Close the top of a control cabinet on a pallet cart. Datum: the middle of the roof's rear edge, on its outer face; y to the rear.

- The cabinet's walls are 1.5 mm sheet, 600 wide and 234 deep outside. Their upper edge lies 1.5 below the datum, and the roof is welded to them.
- At the front, the side walls turn inward and end 275 mm from the middle. The opening between them needs an upper edge in the same plane.
- A door seal, 15 wide, runs across that edge, from 3.5 to 18.5 below the datum.
- A bracket from the mast holds the roof by one M6 screw from above, at x 274, y -20. In a hard stop it pulls sideways with about 200 N.
- Dusty hall, powder-coated. Six a year.

The roof is a flat sheet with one bend: 1.52 mm DC01 on top of the walls, and a lip that turns down 25 mm at the front. The lip gives the seal a flat face in line with the side returns, with some 6 mm to spare below it.

The lip is 549.4 mm wide, so it drops between the returns with 0.3 mm at each side, which a weld closes. On either side of it the sheet stays flat and covers the tops of the returns. A 2 mm relief at each end of the bend keeps the corner from tearing. Each relief runs 4.6 mm back from the front, but the return under it is only 1.5 mm thick. Left open, it would be a hole of about 2 x 3 mm behind the return, straight into the cabinet, and the hall's dust would fall through it. So the weld at the lip's sides runs on and fills both reliefs, and is ground flush before the powder coat.

For the bracket I cut a 9 mm hole for an M6 rivet nut, since the sheet is too thin for a thread. It lies 26 mm from the side wall and 20 mm from the back, where the walls hold the sheet stiff against the 200 N.

CAD program (FreeCAD, mm):

```python
"""Cabinet roof."""

import math

import FreeCAD as App
import Part
from FreeCAD import Vector

SIDES = (-1, 1)  # left, right
NUT_HOLE = {4: 6, 5: 7, 6: 9, 10: 13}
THIN, SKIN, TREAD, HEAVY = 1.52, 1.9, 3.04, 4.76
BEND_R = {THIN: 1.6, SKIN: 2, TREAD: 3.2, HEAVY: 5}
CABINET_W = 600
CABINET_D = 250
DOOR_D = 12
DOOR_GAP = 4
RETURN = 25
SHELL_D = CABINET_D - DOOR_D - DOOR_GAP
HANGER_SCREW = (274, -20)


def block(x, y, z):
    """A box between three pairs of coordinates."""
    return Part.makeBox(
        abs(x[1] - x[0]), abs(y[1] - y[0]), abs(z[1] - z[0]),
        Vector(min(x), min(y), min(z)),
    )


def about(size, middle=0):
    return middle - size / 2, middle + size / 2


def holes(d, depth, points):
    """Holes down from the points."""
    return [Part.makeCylinder(d / 2, depth, Vector(*p), Vector(0, 0, -1)) for p in points]


def folded(t, way, ends):
    """Sheet with its front edge bent that way, between two x coordinates."""
    inner = BEND_R[t]
    outer = inner + t
    bend_y, bend_z = outer - SHELL_D, way * outer

    def point(y, z):
        return Vector(ends[0], y, z)

    def bend(r):
        """Quarter circle from the flat to the lip."""
        s = r * math.sqrt(0.5)
        return Part.Arc(
            point(bend_y, bend_z - way * r),
            point(bend_y - s, bend_z - way * s),
            point(bend_y - r, bend_z),
        ).toShape()

    outside = [point(0, 0), point(bend_y, 0), point(-SHELL_D, bend_z), point(-SHELL_D, way * RETURN)]
    inside = [point(0, way * t), point(bend_y, way * t), point(t - SHELL_D, bend_z), point(t - SHELL_D, way * RETURN)]
    edges = [
        Part.makeLine(outside[0], outside[1]),
        bend(outer),
        Part.makeLine(outside[2], outside[3]),
        Part.makeLine(outside[3], inside[3]),
        Part.makeLine(inside[3], inside[2]),
        bend(inner),
        Part.makeLine(inside[1], inside[0]),
        Part.makeLine(inside[0], outside[0]),
    ]
    section = Part.Face(Part.Wire(edges))
    return section.extrude(Vector(ends[1] - ends[0], 0, 0))


def cabinet_end(way):
    """Roof or floor: its outer face is z = 0, and its front lip turns that way."""
    flat = 2 * THIN + BEND_R[THIN] - SHELL_D
    lip = CABINET_W / 2 - RETURN - 0.3
    parts = [block(about(CABINET_W), (flat, 0), (0, way * THIN))]
    for x in SIDES:
        parts.append(block((x * (lip + 2), x * CABINET_W / 2), (-SHELL_D, flat), (0, way * THIN)))  # the weld at the lip's sides fills the 2 mm reliefs
    return folded(THIN, way, (-lip, lip)).multiFuse(parts).removeSplitter()


roof = cabinet_end(-1)
roof = roof.cut(holes(NUT_HOLE[6], THIN, [(*HANGER_SCREW, 0)]))

result = roof
Part.show(result)
```
